Where a drive shaft leaves the robot's hull, a round bearing housing is screwed to the outside of the wall. Water must not creep in between the two faces. Everything is centred on the shaft. The housing's face is 94 mm in diameter, and its 63.7 mm spigot enters a 64 mm hole in the wall. Six M6 screws pass on a radius of 40 mm, equally spaced. With the housing fixed at both its ends, 0.8 mm remains between the faces. There is mud and hose water outside, and an oiled chain runs inside. Nothing moves at this joint. Quantity: 100 a year.

A fixed gap of 0.8 mm calls for a soft sheet a little thicker than that. Nitrile rubber of 1 mm is squeezed by 20%, and it tolerates the chain's oil.

The ring covers the housing's full 94 mm face. Its bore is 65 mm, 1 mm larger than the wall's hole, so the rubber cannot be pinched by the spigot as the housing goes in. The six screw holes are 6.6 mm. That leaves 4.2 mm of rubber between each hole and the bore, and 3.7 mm to the outer edge.

At a hundred a year a cutting die is not worth keeping, so the ring is laser-cut from sheet.

The part in FreeCAD (millimetres):

```python
"""Carrier gasket."""

import math
import FreeCAD as App
import Part
from FreeCAD import Vector

CLEAR = {3: 3.4, 4: 4.5, 5: 5.5, 6: 6.6, 8: 9, 10: 11, 12: 13.5}  # ISO 273 clearance holes
SHAFT_HOLE = 64
CARRIER_D = 94
CARRIER_SCREWS = 40
CARRIER_GASKET = 1


def polar(r, degrees):
    return r * math.cos(math.radians(degrees)), r * math.sin(math.radians(degrees))


CARRIER_HOLES = [polar(CARRIER_SCREWS, a) for a in range(0, 360, 60)]

gasket = Part.makeCylinder(CARRIER_D / 2, CARRIER_GASKET)
gasket = gasket.cut(Part.makeCylinder(SHAFT_HOLE / 2 + 0.5, CARRIER_GASKET))
for x, y in CARRIER_HOLES:
    gasket = gasket.cut(Part.makeCylinder(CLEAR[6] / 2, CARRIER_GASKET, Vector(x, y, 0)))

result = gasket
Part.show(result)
```
